- Live metal thread cast into an epoxy plug, by which the plug is screwed onto a stud.
- Datum: front face, which locks against an M16 nut (24 mm across flats); distances rearward.
- The M16 stud stands 26 to 28.5 mm past the nut, its last 1.5 mm pointed.
- Epoxy surrounds the insert from 0.5 mm behind the datum, so the nut meets only metal. The plug's outside is 44 mm across at the datum and widens rearwards.
- An earthed insert starts at 72.7 mm on the same axis. At least 20 mm of epoxy must stay between, at 26 kV.
- Tightened at 40 N m, about 12.5 kN of pull; neither may loosen it in the epoxy.
- Resin must not enter the thread.
- 10,000 a year.

A thread in brittle epoxy could chip as the plug is screwed on and tightened, so the thread is in aluminium, turned from bar and tinned.

The M16 thread is 33 mm deep, so the longest stud stops 4.5 mm short of its end and the face can lock on the nut. The hole is blind: the 14 mm drill runs to 38 mm, its point to 42 mm, and the closed end keeps resin out from behind. In front, the face must sit tight on the mould's pin while the epoxy is cast.

At 48 mm long, the insert leaves 24.7 mm of epoxy to the earthed one. Because it is live, its rear edge is rounded at 11 mm, and it is 28 mm across, which leaves 8 mm of epoxy beside its face.

The pull stays in the metal: it runs from the thread to the face, which stands 0.5 mm proud of the epoxy, and into the nut. A waist, 25 mm across between 21 and 26 mm, with sloped and rounded sides, keys the insert lengthwise in the epoxy without a sharp groove.

The torque does pass through the epoxy. On a smooth band only the resin's adhesion would hold the 40 N m, so the band in front of the waist has a straight knurl of 1 mm pitch, from 3 to 12 mm behind the face. Its 88 grooves are 0.4 mm deep and 0.79 mm wide. The crests between them stay 0.2 mm wide, not sharp, because the insert is live, and keep within its 28 mm. At their radius of 14 mm the torque is a force of 2,860 N. It shears the epoxy across the mouths of the grooves, 88 × 0.79 × 9 = 626 mm², at about 4.6 MPa, which it bears easily.

The model, in build123d:

```python
"""Threaded insert."""

from math import radians, tan
from build123d import *

THREAD_D = 16
EDGE = 0.3
INSERT_D = 28
INSERT_L = 48
DOME_R = 11
THREAD_DEPTH, DRILL_DEPTH, TAP_DRILL_D, DRILL_ANGLE = 33, 38, 14, 118
WAIST_D, WAIST_AT, WAIST_R = 25, (15, 21, 26, 32), 5
KNURL_AT, KNURL_GROOVES, KNURL_DEPTH = (3, 12), 88, 0.4  # takes the tightening torque; the pitch is 1 mm
DRILL_POINT = TAP_DRILL_D / 2 / tan(radians(DRILL_ANGLE / 2))


def outline(*corners):
    """A sketch in the xz plane through corners (x, z), or (x, z, radius) where they are rounded."""
    with BuildSketch(Plane.XZ) as sketch:
        Polygon(*[corner[:2] for corner in corners], align=None)
        for x, z, radius in (corner for corner in corners if len(corner) == 3):
            fillet(sketch.vertices().sort_by_distance((x, z))[0], radius)
    return sketch.sketch.face()


def insert_corners():
    """The threaded insert from its dome to its face: rounded, since it is live, and waisted to key the epoxy."""
    r, waist = INSERT_D / 2, WAIST_D / 2
    bends = [(radius, z, WAIST_R) for radius, z in zip((r, waist, waist, r), reversed(WAIST_AT))]
    return [(0, INSERT_L), (r, INSERT_L, DOME_R), *bends, (r, 0)]


def insert_form():
    with BuildPart() as form:
        revolve(outline(*insert_corners(), (0, 0)), Axis.Z)
        with BuildSketch(Plane.XY.offset(KNURL_AT[0])), PolarLocations(INSERT_D / 2, KNURL_GROOVES):
            RegularPolygon(KNURL_DEPTH, 4)  # its inner corner cuts the groove; the crests between stay blunt
        extrude(amount=KNURL_AT[1] - KNURL_AT[0], mode=Mode.SUBTRACT)
    return form.part


thread, drill = THREAD_D / 2, TAP_DRILL_D / 2
with BuildPart() as body:
    add(insert_form())
    revolve(outline((0, 0), (thread + EDGE, 0), (thread, EDGE), (thread, THREAD_DEPTH), (drill, THREAD_DEPTH),
                    (drill, DRILL_DEPTH), (0, DRILL_DEPTH + DRILL_POINT)), Axis.Z, mode=Mode.SUBTRACT)

result = body.part
```
